Two of these go into each folding knife, one for the blade and one for a swing-out brush, so 40,000 are needed a year. Each crosses the handle at right angles through two steel liners with 2.5 mm holes, 3.33 mm apart, and ends in stainless 304 bolsters whose surface lies 7.37 mm from the mid-plane. There the holes open in a 30 degree taper to 3.3 mm, and the ends must fill them and not be seen. The blade has a 4 mm bore and, with its two washers, is 3.3 mm thick; its side play is to be set to 0.03 mm at assembly. The brush's wooden holder is 3 mm thick with a 4.3 mm bore, and the liners must not pinch it. A hard cut loads the blade's pivot with 450 N across and a sideways pry with 230 N along it, in the wet.

The ends must vanish in the bolsters, so the pivot is of the same stainless 304. It is cold headed from wire: two 2.5 mm stems are extruded and a journal is upset between them, then ground. Both ends are peened into the tapers and polished over.

The journal is 3.96 mm in diameter, which gives the blade 0.04 mm of running play. It is 3.25 mm long, 0.05 mm less than blade and washers together. Peening therefore closes the liners on a feeler beside the washers, and the feeler sets the play. A longer journal would stop the liners first and leave every error of the stack in the joint.

At the brush the same 3.25 mm is longer than the 3 mm holder, so it keeps the liners off the wood. One piece thus serves both places.

The 450 N is shared by two stem sections of 4.9 mm², at 46 MPa.

The model, in OpenSCAD:

```openscad
// Pivot. A rivet with a ground journal. Peening draws the liners onto the blade's washers; at the brush the journal keeps them off the wood.

$fn = 96;

BLADE_T = 2.5;  // the blade
LINER_T = 1.5;  // a liner
COVER_T = 4.2;  // a scale or bolster
WASHER_T = 0.4;
SIDE_PLAY = 0.03;  // the blade's pivot is peened down on a feeler of this thickness
CHANNEL = BLADE_T + 2 * WASHER_T + SIDE_PLAY;  // the gap between the liners
RIDGE = [22, -103.5];  // the top of the crown runs along this circle, through both pivots
RIDGE_R = 106;
CROWN_R = 45;
COVER_Z = CHANNEL / 2 + LINER_T;
BLADE_PIVOT = [0, 0];
BORE_D = 4;
PIVOT_PLAY = 0.04;
JOURNAL_L = 3.25;  // the journal is shorter than tang and washers
PIVOT_HEAD_D = 3.3;  // the tapered seat that a pivot's end is peened into
PIVOT_TAPER = 30;
PIN_D = 2.5;

// Thickness of a scale or bolster at a point.
function crown_z(point) =
    COVER_T - CROWN_R + sqrt(pow(CROWN_R, 2) - pow(norm(point - RIDGE) - RIDGE_R, 2));

// The seat of the head in the sloping crown, carried on above it
slope = tan(PIVOT_TAPER / 2);
head_z = COVER_Z + crown_z(BLADE_PIVOT);
seat_z = head_z - (PIVOT_HEAD_D - PIN_D) / 2 / slope;

// The stretch of the crown around the blade's pivot
module crown(width = 6, sweep = 4) {
    to_pivot = BLADE_PIVOT - RIDGE;
    translate([RIDGE[0], RIDGE[1], COVER_Z])
        rotate([0, 0, atan2(to_pivot[1], to_pivot[0]) - sweep / 2])
            rotate_extrude(angle = sweep, $fn = 1440)
                intersection() {
                    translate([RIDGE_R, COVER_T - CROWN_R])
                        circle(r = CROWN_R);
                    translate([RIDGE_R - width / 2, -COVER_Z - 1])
                        square([width, COVER_Z + COVER_T + 2]);
                }
}

// A pin through the whole handle, with both heads dressed flush with the crown
module pin() {
    for (side = [0, 1])
        mirror([0, 0, side])
            intersection() {
                rotate_extrude()
                    polygon([
                        [0, 0],
                        [PIN_D / 2, 0],
                        [PIN_D / 2, seat_z],
                        [PIVOT_HEAD_D / 2 + slope / 2, head_z + 0.5],
                        [0, head_z + 0.5],
                    ]);
                crown();
            }
}

module journal() {
    cylinder(d = BORE_D - PIVOT_PLAY, h = JOURNAL_L, center = true);
}

union() {
    pin();
    journal();
}
```
